Sloping braces hold a leaning glass wall upright from behind. Each brace is a square tube, and this part joins either end of it to a lug.

- The tube is 50 x 50 mm. Its end stands 45 mm from the joint's screw, and its flat side lies 10 mm from the lug's face. The part is welded to that side.
- The lug is a flat plate; an M16 screw clamps the part against it.
- The brace must be able to swing on the screw while it is being fitted.
- Load along the brace: up to 1.5 kN, mostly compression.
- The lug's foot lies 55 mm from the screw: beyond the brace's end at the bottom, but beside the brace at the top, where the lug stands on the wall's upright.
- Indoors, painted surroundings.
- 1200 a year, twelve to a machine.

A flat plate fills the 10 mm between tube and lug, so the joint needs no packing. It is laser-cut from S235, which welds readily to the tube, and it needs no bend or second operation.

The plate is 50 mm wide, like the tube, and 138 mm long. It lies along the tube for 65 mm, which gives room for a weld down each edge. The screw's hole is 17.5 mm and has 19 mm of metal beyond it. The end reaches 28 mm past the screw, and its rounded corners 31 mm from it, well short of the lug's foot. Plate and tube reach 25 mm to either side, which leaves 30 mm to the upright at the top, so the brace can swing. The corners are rounded to 15 mm.

Stress is low. The net section at the hole is (50 - 17.5) x 10 = 325 mm², so 1.5 kN gives 4.6 MPa. The load enters at the plate's face, 5 mm off its middle, and adds 7500 / 833 = 9 MPa in the full section.

The model, in CadQuery:

```python
"""Brace tongue."""

import cadquery as cq

CLEARANCE = {3: 3.4, 4: 4.5, 5: 5.5, 6: 6.6, 8: 9, 10: 11, 12: 13.5, 16: 17.5, 20: 21, 24: 25}  # ISO 273
PLATE = 10  # most steel plates
BRACE_H = 50
TONGUE = (-28, 110)
BRACE_BOLT_SIZE = 16

tongue = (
    cq.Workplane("YZ")
    .center(0, (TONGUE[0] + TONGUE[1]) / 2)
    .rect(BRACE_H, TONGUE[1] - TONGUE[0])
    .extrude(-PLATE)
    .edges("|X")
    .fillet(15)
)
pin_hole = cq.Workplane("YZ").circle(CLEARANCE[BRACE_BOLT_SIZE] / 2).extrude(-PLATE)

result = tongue.cut(pin_hole)
```
